A suction cup with a G1/4 male thread, 9.5 mm long, has to stand 76 mm ahead of a robot hand's pump housing, and one part must hold it there and lead the vacuum to it. The housing offers a 16 mm bore 14 mm deep, with an 8 mm air hole at its bottom.

The cup's lip lies 28 mm beyond the end of the part and may carry 49 N sideways. The joint to the housing must be airtight and is never opened, as the cup is what wears. The yearly need is 300.

The job calls for a stiff pipe with a thread at one end. It is turned from 6061-T6 bar, 89.5 mm long, and drilled right through at 11.8 mm. That is the tapping size for G1/4, so a single drill makes both the air way and the hole for the thread, which is 12 mm deep.

The outside is 20 mm. The last 13.5 mm are turned to 15.95 mm and glued into the housing with a 0.05 mm gap on the diameter, which seals and holds at once. The step between the two diameters rests on the housing's face and sets the length. A seat just as long as the bore is deep could meet the bottom first and hold the step off the face, so this one ends 0.5 mm short of the bottom.

The seat is the weakest section. A side load of 49 N at 104 mm gives 5.1 N m, and 5,100 / 279 = 18 MPa.

The model, in CadQuery:

```python
"""Suction stem. Its end is tapped G1/4 for the cup. z runs toward the cup, and the housing's face lies at z = 80."""

import cadquery as cq

BOND = 0.05

STEM_Z, STEM_D, STEM_SEAT, STEM_BORE, STEM_THREAD = (66.5, 156), 20, 16, 11.8, 12  # the seat ends 0.5 short of the bore's bottom, so that the step meets the face
CUP_DT = 13.16  # thread diameter, major

start, end = STEM_Z
stem = (
    cq.Workplane("XY", origin=(0, 0, start))
    .circle((STEM_SEAT - BOND) / 2)
    .extrude(80 - start)
    .faces("<Z")
    .chamfer(0.5)
    .faces(">Z")
    .workplane()
    .circle(STEM_D / 2)
    .extrude(end - 80)
    .faces(">Z")
    .chamfer(1)
    .faces(">Z")
    .workplane()
    .cboreHole(STEM_BORE, CUP_DT, STEM_THREAD)
)

result = stem
```
